Design the back of a light panel's case, which also carries the panel's fans and electronics. Positions are from its centre, seen from the front.

- It closes a steel shell, 298 x 952 mm with R20 corners. M3 nuts sit at x ±141, y ±80, ±240, ±400, and at x ±70, y ±468; folding scatters them slightly.
- Four 120 mm fans at x 0, y ±115 and ±345, with M4 screws on a 105 mm square, draw air through it. Their openings are 116 mm across, and no finger may reach the blades.
- Power units, M3 screws: x −92, y −122, −98, 36, 184, 256, 404; x 92, y −404, −256, −184, −36, 86, 134.
- Control board on four pressed-in M3 spacers: x 74 and 110, y 261 and 339.
- Pressed-in M4 earth stud: x −92, y −330.
- 3,000 a year; punching, no large press tools.

Everything mounts on one plane, so a flat sheet does the job: 1 mm DC01, turret-punched and powder-coated, with no bends. At 297 x 951 mm it sits 0.5 mm inside the shell's outline all round, so a small misfit does not leave an edge standing out.

The fan grilles are punched in the sheet itself. Each has 20 slots 36 mm long, with 20 shorter ones of 16 mm between them where the circle is wide enough. All are 5 mm wide, which stops a finger, and each fan gets about 5,000 mm² of opening.

The 16 holes for the shell's screws are 4 mm, to absorb the scatter of the folded nuts. Screws for the power units have 3.4 mm holes and those for the fans 4.5 mm. Spacers and earth stud press into holes of 4.2 and 4 mm. The metal round the earth stud is masked from the powder, to keep a bare contact.

The part in CadQuery (millimetres):

```python
"""Rear cover."""

import cadquery as cq

W = 298
H = 952
CORNER = 20
SHEET = 1
LIP_SCREW = 8
COVER_INSET = 0.5
COVER_SCREWS = [(s * (W / 2 - LIP_SCREW), y) for s in (-1, 1) for y in range(-400, 401, 160)]
COVER_SCREWS += [(x, s * (H / 2 - LIP_SCREW)) for s in (-1, 1) for x in (-70, 70)]
M3_CLEAR = 3.4
M4_CLEAR = 4.5
M3_FLOAT = 4  # where a screw's thread is placed by a weld or across bends
M3_CLINCH = 4.2
M4_STUD = 4
FAN_HOLES = 105
FAN_YS = (-345, -115, 115, 345)
FAN_SCREWS = [(a * FAN_HOLES / 2, y + b * FAN_HOLES / 2) for y in FAN_YS for a in (-1, 1) for b in (-1, 1)]
GRILLE_R, GRILLE_W, GRILLE_SPOKES, GRILLE_SLOTS = 58, 5, 20, (36, 16)
DRIVER, SUPPLY, BLOCK = (48, 180, 28), (48, 80, 26), (40, 56, 12)
UNIT_X = 92
DRIVER_AT = [(-UNIT_X, 330, 0), (-UNIT_X, 110, 0), (UNIT_X, -110, 180), (UNIT_X, -330, 180)]
SUPPLY_AT, BLOCK_AT, COVER_EARTH = (UNIT_X, 110, 0), (-UNIT_X, -110, 0), (-UNIT_X, -330)
CONTROL_AT = (UNIT_X, 300)
CONTROL_HOLES = [(x, y) for x in (-18, 18) for y in (-39, 39)]
CONTROL_POSTS = [(CONTROL_AT[0] + x, CONTROL_AT[1] + y) for x, y in CONTROL_HOLES]
STEP = 8  # length of the terminal strip at a unit's end
UNITS = [(DRIVER, at) for at in DRIVER_AT] + [(SUPPLY, SUPPLY_AT), (BLOCK, BLOCK_AT)]
UNIT_SCREWS = [(x, y + s * (size[1] / 2 - 2 * STEP)) for size, (x, y, _) in UNITS for s in (-1, 1)]
COVER_HOLES = [(M3_FLOAT, COVER_SCREWS), (M3_CLEAR, UNIT_SCREWS), (M4_CLEAR, FAN_SCREWS), (M4_STUD, [COVER_EARTH]), (M3_CLINCH, CONTROL_POSTS)]

cover = (
    cq.Workplane("XY")
    .rect(W - 2 * COVER_INSET, H - 2 * COVER_INSET)
    .extrude(SHEET)
    .edges("|Z")
    .fillet(CORNER - COVER_INSET)
)

for k, length in enumerate(GRILLE_SLOTS):
    for y in FAN_YS:
        slots = (
            cq.Workplane("XY", origin=(0, y, 0))
            .polarArray(GRILLE_R - length / 2, k * 180 / GRILLE_SPOKES, 360, GRILLE_SPOKES)
            .slot2D(length, GRILLE_W)
            .extrude(SHEET)
        )
        cover = cover.cut(slots)

for d, places in COVER_HOLES:
    cover = cover.cut(cq.Workplane("XY").pushPoints(places).circle(d / 2).extrude(SHEET))

result = cover
```
